- Job: closes the deck between the middle lid and the outer rail, at one end of a container carrier. One lies on the left and one on the right, as mirror images.
- Measured from the vehicle's centre line (x) and the nose plate's edge (y), in mm:
  - Lid's edge at x 748; edge strip from x 1,124, as far as y 835; next panel from y 1,129.
  - Supports: girder flange up to x 800, rail top from x 1,080 to 1,200, and upright plates at y -3 to 7, y 657 to 682 and y 1,112 to 1,137.
  - A steel pad is welded on the rail at x 1,090 to 1,190, y 837 to 1,122. It rises through the deck and bears the container.
- Supports lie 5 mm under the finished deck, which is flush.
- Load: a 100 kg technician, anywhere. Rain and salt air.
- Quantity: 80 a year.

One shape should serve both sides. The panel is therefore a flat S235 plate, cut by laser, with plain holes and no countersinks; turned over, it fits on the left.

It measures 368 x 1,121 x 5 mm, which keeps 4 mm to the lid, the strip and the next panel.

The welded pad takes away one corner. The notch starts at x 1,078 and y 835 and leaves 12 mm beside the pad for its weld. At the pad's end, y 837, it leaves only 2 mm, so the weld must run along the pad's two long sides alone.

This makes the notch's free edge the weakest place, as it spans 277 mm from the rail's support to the upright plate at y 1,112. If 150 mm of width carries a 1 kN step, the stress is 1,000 x 277 / 4 / (150 x 5² / 6) = 111 MPa, below the yield of 235.

Four M10 screws in 11 mm holes hold it: two into the flange at x 776 and two into the rail at x 1,101, all clear of the pad.

CAD program (CadQuery, mm):

```python
"""Side panel 1, drawn where it lies on the right side; turned over, it serves on the left.

x runs from the vehicle's centre line, but y from the vehicle's middle: add 6,987 for the y of the brief. z = 0 is the underside.
The cuts for deck fittings, camera, lashing rings and switches all fall outside this panel.
"""

import cadquery as cq

DECK_T = 5
SEAM = 4
FRAME_END = 6980
BULKHEAD_T = 10
RAIL_X = 1140
RAIL_W = 120
DECK_END, DECK_EDGE, STRIP_X = FRAME_END + BULKHEAD_T / 2, RAIL_X + RAIL_W / 2, 1122
HATCH_X = 750
PANEL_SEAMS = (-DECK_END, -5860, -3555, -685, 1945, 4690, DECK_END)
END_PAD = (5865, 6150)
SCREW_PITCH = 800
SCREW_YS = [SCREW_PITCH * (k + 0.5) for k in range(-9, 9)]
RAIL_SCREW_YS = [s * y for s in (-1, 1) for y in (400, 1200, 2000, 2750, 3300, 3600, 4235, 4870, 5170, 5720, 6400, 6910)]
PANEL_SCREW_XS = (776, 1101)
CLEAR = {3: 3.4, 4: 4.5, 5: 5.5, 6: 6.6, 8: 9, 10: 11, 12: 13.5, 16: 17.5, 20: 22, 24: 26}


def block(x0, x1, y0, y1, z0, z1):
    return cq.Workplane("XY").box(x1 - x0, y1 - y0, z1 - z0, centered=False).translate((x0, y0, z0))


n = 1

y0, y1 = PANEL_SEAMS[n - 1:n + 1]
x0, x1 = HATCH_X + SEAM / 2, STRIP_X - SEAM / 2
screws = [(x, y) for x, row in zip(PANEL_SCREW_XS, (SCREW_YS, RAIL_SCREW_YS)) for y in row if y0 < y < y1]
pad = block(RAIL_X - RAIL_W / 2 - SEAM / 2, DECK_EDGE, -END_PAD[1] - SEAM / 2, 10 - END_PAD[0] + SEAM / 2, 0, DECK_T)

result = (
    block(x0, x1, y0 + SEAM / 2, y1 - SEAM / 2, 0, DECK_T)
    .edges("|Z").fillet(6)
    .cut(pad)
    .faces(">Z").workplane(origin=(0, 0, DECK_T))
    .pushPoints(screws).hole(CLEAR[10])
)
```
